A rover's battery hangs below its frame, between the axles, and needs a closed trough under and around its ends. Heights are from the ground, y from the middle of the wheelbase.

- Side walls, already there, are 336 apart inside.
- Cross tubes at y = 270 to 300, front and rear, have their undersides at z = 324.3; the trough closes against them.
- Two 30 mm square tubes, centred at y = ±150, span the side walls and carry the 36 kg battery. Their undersides are at z = 166.5, on the trough's floor.
- The battery is 500 long and its underside is at z = 199.5. Leave at least 20 mm at each end.
- A 1.25 kg brake actuator hangs on the outside of the front end, centred at z = 272.
- Obstacles that pass under the skid plate's edge at z = 188 must slide on, in either direction of travel, and not catch.
- A 3 mm plate of S355 is welded under the front ramp, and four runners of S355, 4 mm thick, stand on edge under the floor and both ramps, down to z = 150. They take the blows of such obstacles.
- Water and mud from below. 60 a year.

Since the two tubes carry the battery into the side walls, and the plate and the runners take the blows from below, the trough can be thin: 1.5 mm S235, cut by laser, bent four times and welded in.

The floor is level for 340 mm, just past the tubes, which end at y = ±165. From there a ramp rises 28 mm over 106 at each end, about 15 degrees. It ends at z = 193, 5 mm above the skid plate's edge, so whatever clears that edge meets a slope and not an upright wall. Both ends are alike, because the rover also reverses.

Above the ramps the ends stand upright at y = ±276 and run up to the cross tubes' undersides. That leaves 24.5 mm beyond each end of the battery, and a flat wall 129 mm high for the brake actuator.

The blank is a plain rectangle, 336 wide, and all its bends are parallel.

The part in CadQuery (millimetres):

```python
"""Battery well. Here z = 0 is the underside of its floor, 165 above the ground."""

import math
import cadquery as cq

SKIN_T = 3
TUB_T = 1.5
TUBE = 30
DECK_Z = 520
STOP_RING_T = 1.2
RIVET_NUT_HEAD = 1.5
FRAME_X = 153
UPRIGHT_L = 130
FRAME_TOP = DECK_Z - SKIN_T - STOP_RING_T - RIVET_NUT_HEAD
LOWER_TOP = FRAME_TOP - TUBE - UPRIGHT_L
FRAME_BOTTOM = LOWER_TOP - TUBE
WALL_IN = FRAME_X + TUBE / 2
WELL_Y = 276
WELL_Z = 165
WELL_FLAT, WELL_KNEE = 170, 193  # half the level floor; the height above the ground at which both ramps end
RAMP = math.degrees(math.atan2(WELL_KNEE - WELL_Z, WELL_Y - WELL_FLAT))


def tan(degrees):
    return math.tan(math.radians(degrees))


def trough(inset, radius):
    """The well as a solid block, `inset` within its outer face, with its bends rounded to `radius`."""
    y, top = WELL_Y - inset, FRAME_BOTTOM - WELL_Z
    flat = WELL_FLAT - inset * tan(RAMP / 2)
    knee = WELL_KNEE - WELL_Z + inset * tan((90 - RAMP) / 2)
    return (
        cq.Workplane("YZ", origin=(-WALL_IN, 0, 0))
        .polyline([(-y, top), (-y, knee), (-flat, inset), (flat, inset), (y, knee), (y, top)])
        .close()
        .extrude(2 * WALL_IN)
        .edges("|X and (not >Z)")
        .fillet(radius)
    )


result = trough(0, 2 * TUB_T).cut(trough(TUB_T, TUB_T))
```
